A robot's gripper spins about the line of its hand. This piece joins the hand's tube to the bearings of that spindle.

All stations are from the wrist axis, outward along the hand. The tube is 40 mm outside and ends at 200. Inside its end, from 190 to 200, sits the motor's plate, with three M4 threads at 195, at 0, 90 and 180°. A slip ring 36.9 mm across follows, from 202 to 224. The spindle is 25 mm in diameter, runs in two sealed 25 × 37 × 7 ball bearings, and widens to 40 mm at 269, where it turns close by. A camera clamp, 12 wide, grips a 45 mm round at 260.

The fingertips are at 676. The worst load there is 163 N sideways, when the wrist gives its 110 N m peak. Rain and dust; 30 a year.

The side load makes the two bearings work as a couple, so I set them nearly as far apart as the room allows: behind the slip ring, from 229, and near the end, from 259. With centres 30 mm apart the outer one carries 163 × 443 / 30 = 2.4 kN. That is close to the static limit of so thin a bearing, and I accept it because a longer hand loads the wrist more.

The piece is a plain 45 mm cylinder, 98 long, which suits the camera clamp, so I turn it from 6061. A socket 30 mm deep, with 0.15 mm of play for sealant, takes the tube. Next, one 37 mm bore holds both slip ring and inner bearing. A 33.5 mm neck gives each bearing its shoulder, and the outer seat is bored from the far end.

At 260 the camera clamp closes round the outer bearing's seat, where the wall is only 4 mm. Its M4 screw, pulled to 2.5 kN, shrinks that seat by 0.01 mm or more, about all the play the bearing has. So I've asked the clamp's designer to move it back 13 mm with its camera, to 247. There it grips over the neck, from 241 to 253, where the wall is 5.75 mm, and clears the bearings by 5 and 6 mm. My cylinder is plain there too, so its shape stays the same.

Three 4.5 mm holes pass the screws through socket and tube into the motor's plate.

The model, in CadQuery:

```python
"""Roll housing."""

import cadquery as cq

PRESS = 0.01  # off each bearing's seat, M7
BOND = 0.15  # round a drawn tube, bonded or screwed
LEAD_IN = 0.5
CLEARANCE = {2.5: 2.9, 3: 3.4, 4: 4.5, 5: 5.5, 6: 6.6, 8: 8.4}  # ISO 273
BEARINGS = {  # bore, outside, width
    "6004": (20, 42, 12), "6202": (15, 35, 11), "6805": (25, 37, 7), "6906": (30, 47, 9),
    "7002": (15, 32, 9), "30203": (17, 40, 13.25), "RB6013": (60, 90, 13),
}


def housed(size):
    """The bore that takes a bearing."""
    return BEARINGS[size][1] - PRESS


TUBE_D = 40
NECK_D = 45
ROLL_X, ROLL_END = 170, 268
ROLL_MOTOR_X, ROLL_PLATE_T, ROLL_BEARINGS = 190, 10, (229, 259)  # the bearings stand wide, since they take the wrist's torque as a couple
ROLL_SCREW_X, ROLL_SCREWS = ROLL_MOTOR_X + ROLL_PLATE_T / 2, (0, 90, 180)

neck_r = NECK_D / 2
tube_r = (TUBE_D + BOND) / 2
seat_r = housed("6805") / 2
shoulder_r = 33.5 / 2
tube_end = ROLL_MOTOR_X + ROLL_PLATE_T
seat_end = ROLL_BEARINGS[0] + 7

# the camera clamp belongs over the neck, at 247, clear of both bearings
housing = (
    cq.Workplane("XZ")
    .polyline([
        (neck_r - LEAD_IN, ROLL_X),
        (neck_r, ROLL_X + LEAD_IN),
        (neck_r, ROLL_END - LEAD_IN),
        (neck_r - LEAD_IN, ROLL_END),
        (seat_r + LEAD_IN, ROLL_END),
        (seat_r, ROLL_END - LEAD_IN),
        (seat_r, ROLL_BEARINGS[1]),
        (shoulder_r + LEAD_IN, ROLL_BEARINGS[1]),
        (shoulder_r, ROLL_BEARINGS[1] - LEAD_IN),
        (shoulder_r, seat_end + LEAD_IN),
        (shoulder_r + LEAD_IN, seat_end),
        (seat_r, seat_end),
        (seat_r, tube_end + LEAD_IN),
        (seat_r + LEAD_IN, tube_end),
        (tube_r, tube_end),
        (tube_r, ROLL_X + LEAD_IN),
        (tube_r + LEAD_IN, ROLL_X),
    ])
    .close()
    .revolve(360, (0, 0), (0, 1))
)

screw = (
    cq.Workplane("YZ", origin=(0, 0, ROLL_SCREW_X))
    .circle(CLEARANCE[4] / 2)
    .extrude(NECK_D)
)
for angle in ROLL_SCREWS:
    housing = housing.cut(screw.rotate((0, 0, 0), (0, 0, 1), angle))

result = housing
```
